- The driver of a recovery truck pulls this to free the winch drum, gives it a quarter turn and lets go. Its direction shows whether the drum is free.
- One gloved hand; pull up to 95 N, over 14.5 mm.
- It sits on a steel rod, Ø13.9, that stands 24 mm out of the winch housing and has a Ø4 cross hole 14 mm from the housing.
- The handle must stay 2 mm clear of the housing when pushed in.
- A truck rail runs 106 mm below the rod's axis, under the handle.
- Outdoors, with salt, mud and pressure washing.
- 1,000 a year.

A round knob would not show a quarter turn, so the handle is a curved bar across the rod: level one way, upright the other. The bar is 16 mm thick, bent to a 40 mm radius, with round ends. It is 82 mm across, so the lower end clears the rail by 65 mm when upright, which leaves room for a glove. Behind its ends there are about 21 mm for the fingers, measured to the housing.

It is sand cast in A356 aluminium and painted. Every section is round, so it draws from a single parting through the bar.

The Ø22 hub has a blind 14 mm bore, reamed 23.5 mm deep. The rod enters it by 22 mm and doesn't touch the bottom. A 4 mm spring pin goes through both, 12 mm from the hub's face. It carries pull and turning alike, and a worn handle can be changed by driving it out.

CAD program (FreeCAD, mm):

```python
"""Handle. z = 0 is the hub's face, 2 mm off the housing when pushed in; z points away from the housing."""

import math

import FreeCAD as App
import Part
from FreeCAD import Vector

PIN_D = 4
ROD_D = 14
GRIP_R, GRIP_D, GRIP_ANGLE, GRIP_CENTRE = 40, 16, 55, 4
HANDLE_HUB_D, HANDLE_BORE_L, HANDLE_PIN = 22, 24, 12
REAM_STOCK = 0.25


def turned(points):
    """Revolves (radius, z) points about Z."""
    profile = Part.makePolygon([Vector(r, 0, z) for r, z in points + points[:1]])
    return Part.Face(profile).revolve(Vector(0, 0, 0), Vector(0, 0, 1), 360)


def stepped(d, depth, core, core_depth):
    """A tapped or reamed blind hole, with what is left of the drilled one under it."""
    return turned([
        (0, 0), (d / 2, 0), (d / 2, depth),
        (core / 2, depth), (core / 2, core_depth), (0, core_depth + 0.3 * core),
    ])


def handle_casting():
    section = Part.Face(Part.Wire(Part.makeCircle(GRIP_D / 2, Vector(GRIP_R, 0, 0))))
    grip = (
        section.revolve(Vector(0, 0, 0), Vector(0, -1, 0), 2 * GRIP_ANGLE)
        .rotated(Vector(0, 0, 0), Vector(0, 1, 0), GRIP_ANGLE - 90)
        .translated(Vector(0, 0, GRIP_CENTRE))
    )
    a = math.radians(GRIP_ANGLE)
    for side in (1, -1):
        origin = Vector(side * GRIP_R * math.sin(a), 0, GRIP_CENTRE + GRIP_R * math.cos(a))
        normal = Vector(side * math.cos(a), 0, -math.sin(a))
        grip = grip.fuse(Part.makeSphere(GRIP_D / 2, origin, normal, 0, 90, 360))
    hub = HANDLE_HUB_D / 2
    return grip.fuse(
        turned([(0, 0), (hub, 0), (hub, HANDLE_BORE_L), (GRIP_D / 2 - 2, GRIP_CENTRE + GRIP_R), (0, GRIP_CENTRE + GRIP_R)])
    )


pin_hole = Part.makeCylinder(
    PIN_D / 2, 2 * HANDLE_HUB_D, Vector(0, -HANDLE_HUB_D, HANDLE_PIN), Vector(0, 1, 0)
)

result = (
    handle_casting()
    .cut(stepped(ROD_D, HANDLE_BORE_L - 0.5, ROD_D - REAM_STOCK, HANDLE_BORE_L))
    .cut(pin_hole)
    .removeSplitter()
)
Part.show(result)
```
